- Job: closes a quadcopter's folding arm from below, holds the motor in, stands on the ground and keeps the arm open or folded.
- Frame: fold pivot at ground level, x along the arm, z up, mm.
- Arm above: 7.5 wide, joint at z 17.6. Its hub, 6.3 across, and keels, 5.2 wide overall to x 9.5, come down to z 16.6. Between the keels a channel for the leads opens downward; it widens from 2.4 at x 4.35 to 4.6 at x 16, and its roof over the keels is at z 19.3. Its catch loop at the outer end has an eye 2.6 wide over a bar topping out at z 15.3, radius 4.55 from the motor; behind it the pod is open over ±39° up to z 19.4.
- Body's ear below: floor at z 16.5, radius 5.6, with 30° notches 0.55 deep at radius 5.2, one at each end of the swing.
- Motor: 7 across, axis x 22, lower end z 10. Two 0.6 leads leave there toward the arm.
- Loads: 5 N landing; rotor reaction 1.2 mN m about the pivot. Folding by hand: 2 N at the motor at most.
- 800,000 a year, the same piece at all four corners.

One ABS moulding can be lid, foot and spring, and keeping it symmetrical lets it serve every corner.

The spring is a tongue from x 16 back to 4.75. It widens from 2 to 4.2 mm and thickens from 1.0 to 1.7 toward its root, which spreads the bending. Its vee stands 0.9 mm proud: the ear's floor bends the tongue by 0.8, and 0.3 remains in a notch, so the arm doesn't rattle. I estimate 20 to 35 mN m to fold, far above the rotor's 1.2 and at most 1.6 N at the motor; to be tested. The flanks are 30°, since steeper ones could lock in dry ABS.

The pod is a cup, 9.1 mm across, with a 1.2 mm floor and a foot 3.4 mm across. Four ribs stop the motor just below its lower end, which leaves room for the leads to turn into a duct. A round barb, 0.28 mm high, clicks into the loop, and a curved tab fills the opening behind it to keep the cover in line.

The model, in CadQuery:

```python
"""Arm cover. Closes the arm from below; it carries the lower pod, the foot and the detent's tongue."""

import math
import cadquery as cq

WALL = 1.0
THIN_WALL = 0.9
FLOOR = 1.2  # of the pod, which takes the landings
DRAFT = 1.0
FINE_DRAFT = 0.6
SHUT_OFF = 3  # the lean of an opening's edge, where the mould's halves shut on each other
PLAY = 0.1  # a side, in running fits
TOUCH = 0.02  # at stops
ARM_LENGTH = 22
EAR_BOTTOM = 13.9
FORK_BOTTOM, FORK_TOP = 16.5, 20.4
DETENT_R, DETENT_LENGTH, DETENT_HEIGHT, DETENT_TIP, DETENT_FLANK = 5.2, 0.8, 0.9, 0.3, 30  # a vee, flat enough not to lock dry ABS on ABS
BEAM_WIDTH = 7.5
BEAM_BOTTOM, BEAM_TOP = FORK_BOTTOM + PLAY, FORK_TOP - PLAY
POD_SEAM = BEAM_BOTTOM + WALL
HUB_R, ROOT_R = 3.15, 4.45
KEEL_HALF = 2.6
TONGUE_TIP, TONGUE_ROOT, TONGUE_WIDTHS, TONGUE_THICK = 4.75, 16, (2, 4.2), 1.7
POD_D = 9.1
BAND_TOP = 19.4
POD_BOTTOM = 6.2
POD_EDGE_R = 0.8
WINDOW_WIDTH, WINDOW_INNER, WINDOW_R = 1.7, 3.35, 0.5  # at the sill, from which their edges lean apart
LOWER_WINDOW = 11.4
CUP_D = 7.24  # the cover's bore at its mouth
DUCT_WIDTH, DUCT_REACH = 3.7, 5.9
CATCH_BAR = THIN_WALL
CATCH_BOTTOM = 14.4
NOTCH_ANGLE = 39  # to each side: the band is open behind the loop, and a tab of the cover fills it
BARB_WIDTH, BARB_HEIGHT, BARB_LENGTH = 2.4, 0.28, 1.3
BARB_LEDGE = CATCH_BOTTOM + CATCH_BAR + PLAY / 2
FOOT_D, FOOT_R = 3.4, 1
FOOT_CORE_D, FOOT_CORE_BOTTOM = 1.5, 2.5
MOTOR_D, MOTOR_LENGTH, MOTOR_FACE = 7, 16, 26


def tan(degrees):
    return math.tan(math.radians(degrees))


def drafted(outline, start, end, draft=DRAFT):
    """A prism from the level start to the level end, toward which it narrows."""
    prism = cq.Workplane("XY").placeSketch(outline).extrude(abs(end - start), taper=draft)
    if end < start:
        prism = prism.mirror("XY")
    return prism.translate((0, 0, start))


def panel(x0, x1, y0, y1, radius=0):
    plan = cq.Sketch().push([((x0 + x1) / 2, (y0 + y1) / 2)]).rect(abs(x1 - x0), abs(y1 - y0)).reset()
    if radius:
        plan = plan.vertices().fillet(radius).reset()
    return plan


def pillar(diameter, start, end, draft=FINE_DRAFT):
    """A round boss or core pin on the z axis, of that diameter at start, narrowing toward end."""
    return (
        cq.Workplane("XZ")
        .polyline([(0, start), (diameter / 2, start), (diameter / 2 - abs(end - start) * tan(draft), end), (0, end)])
        .close()
        .revolve(360, (0, 0, 0), (0, 1, 0))
    )


def motor_cup():
    """The lower half of the motor's bore, and the duct by which its leads rise."""
    return (
        pillar(CUP_D, POD_SEAM, POD_BOTTOM + FLOOR)
        .union(pillar(FOOT_CORE_D, POD_BOTTOM + FLOOR, FOOT_CORE_BOTTOM, 2))
        .union(drafted(panel(WALL - DUCT_REACH, 0, WALL - DUCT_WIDTH / 2, DUCT_WIDTH / 2 - WALL), POD_SEAM, LOWER_WINDOW, draft=FINE_DRAFT))
        .translate((ARM_LENGTH, 0, 0))
    )


def lower_windows():
    """Four slots that show the motor; they run out at the end of the pod. The inner one opens into the duct, and is square."""
    open_end = POD_BOTTOM - 1
    lean = (LOWER_WINDOW - open_end) * tan(SHUT_OFF)
    half = WINDOW_WIDTH / 2 + lean
    square = drafted(panel(WINDOW_INNER - lean, DUCT_REACH + 1 + lean, -half, half), open_end, LOWER_WINDOW, draft=SHUT_OFF)
    rounded = square.faces(">Z").edges("|X").fillet(WINDOW_R)
    windows = square.rotate((0, 0, 0), (0, 0, 1), 180)
    for angle in (0, 90, 270):
        windows = windows.union(rounded.rotate((0, 0, 0), (0, 0, 1), angle))
    return windows.translate((ARM_LENGTH, 0, 0))


def barb():
    """Round like the pod, so that it spreads the loop alike all across."""
    wall = POD_D / 2
    profile = ((-0.5, 0), (BARB_HEIGHT, 0), (BARB_HEIGHT, 0.3), (-0.1, BARB_LENGTH), (-0.5, BARB_LENGTH))
    hook = (
        cq.Workplane("XZ")
        .polyline([(wall + r, BARB_LEDGE + z) for r, z in profile])
        .close()
        .revolve(360, (0, 0, 0), (0, 1, 0))
    )
    return hook.intersect(
        cq.Workplane("XY", origin=(0, 0, CATCH_BOTTOM))
        .box(POD_D, BARB_WIDTH, POD_SEAM - CATCH_BOTTOM, centered=(False, True, False))
    )


def catch_tab():
    """It fills the notch behind the loop, and keeps the cover in line with the arm and its barb in the loop."""
    angle, inner, outer, top = NOTCH_ANGLE - 0.6, CUP_D / 2, POD_D / 2 - TOUCH, BAND_TOP - PLAY
    bevel = 0.15
    return (
        cq.Workplane("XZ")
        .polyline([
            (inner, POD_SEAM), (outer, POD_SEAM), (outer, top - bevel),
            (outer - bevel, top), (inner + bevel, top), (inner, top - bevel),
        ])
        .close()
        .revolve(2 * angle, (0, 0, 0), (0, 1, 0))
        .rotate((0, 0, 0), (0, 0, 1), -angle)
        .translate((ARM_LENGTH, 0, 0))
    )


def tongue():
    """Drawn free. It thickens toward its root; its vee, as wide as its tip, gives 2.6 N on the ear's rim and 20 to 35 mN m against folding."""
    spring = (
        cq.Workplane("XZ")
        .polyline([
            (TONGUE_TIP, BEAM_BOTTOM), (TONGUE_ROOT + 1, BEAM_BOTTOM), (TONGUE_ROOT + 1, BEAM_BOTTOM + TONGUE_THICK),
            (TONGUE_ROOT, BEAM_BOTTOM + TONGUE_THICK), (TONGUE_TIP, POD_SEAM),
        ])
        .close()
        .extrude(KEEL_HALF, both=True)
    )
    width = DETENT_TIP + 2 * DETENT_HEIGHT / tan(DETENT_FLANK)
    vee = (
        cq.Workplane("YZ", origin=(DETENT_R, 0, BEAM_BOTTOM))
        .polyline([(-width / 2, 0), (width / 2, 0), (DETENT_TIP / 2, -DETENT_HEIGHT), (-DETENT_TIP / 2, -DETENT_HEIGHT)])
        .close()
        .extrude(DETENT_LENGTH / 2, both=True)
    )
    # it widens toward its root and runs on straight to its end
    tip, root = (width / 2 for width in TONGUE_WIDTHS)
    side = [(TONGUE_TIP, tip), (TONGUE_ROOT, root), (TONGUE_ROOT + 1, root)]
    plan = (
        cq.Workplane("XY", origin=(0, 0, EAR_BOTTOM))
        .polyline([(x, -y) for x, y in side] + side[::-1])
        .close()
        .extrude(BEAM_TOP - EAR_BOTTOM)
    )
    return spring.union(vee).intersect(plan)


pod = (
    pillar(POD_D, POD_SEAM, POD_BOTTOM).faces("<Z").edges().fillet(POD_EDGE_R)
    .union(pillar(FOOT_D, POD_BOTTOM, 0, DRAFT).faces("<Z").edges().fillet(FOOT_R))
    .union(drafted(panel(-DUCT_REACH, 0, -DUCT_WIDTH / 2, DUCT_WIDTH / 2, 0.6), POD_SEAM, LOWER_WINDOW, draft=FINE_DRAFT))
    .union(barb())
)

cover = (
    cq.Workplane("XY", origin=(0, 0, BEAM_BOTTOM))
    .circle(ROOT_R)
    .extrude(WALL)
    .moveTo(ARM_LENGTH / 2, 0)
    .rect(ARM_LENGTH, BEAM_WIDTH)
    .extrude(WALL)
    # the opening for hub and keels
    .moveTo(0, 0)
    .circle(HUB_R + PLAY)
    .cutThruAll()
    .moveTo(TONGUE_ROOT / 2, 0)
    .rect(TONGUE_ROOT, 2 * (KEEL_HALF + PLAY))
    .cutThruAll()
    .union(tongue())
    .union(pod.translate((ARM_LENGTH, 0, 0)))
    .cut(motor_cup())
    .union(catch_tab())
)

# ribs under the can's rim
rib = drafted(panel(MOTOR_D / 2 - 0.9, MOTOR_D / 2 + 0.4, -WALL / 2, WALL / 2), POD_BOTTOM + FLOOR, MOTOR_FACE - MOTOR_LENGTH - 1.5 * PLAY)
for angle in (45, 135, 225, 315):
    cover = cover.union(rib.rotate((0, 0, 0), (0, 0, 1), angle).translate((ARM_LENGTH, 0, 0)))

result = cover.cut(lower_windows())
```
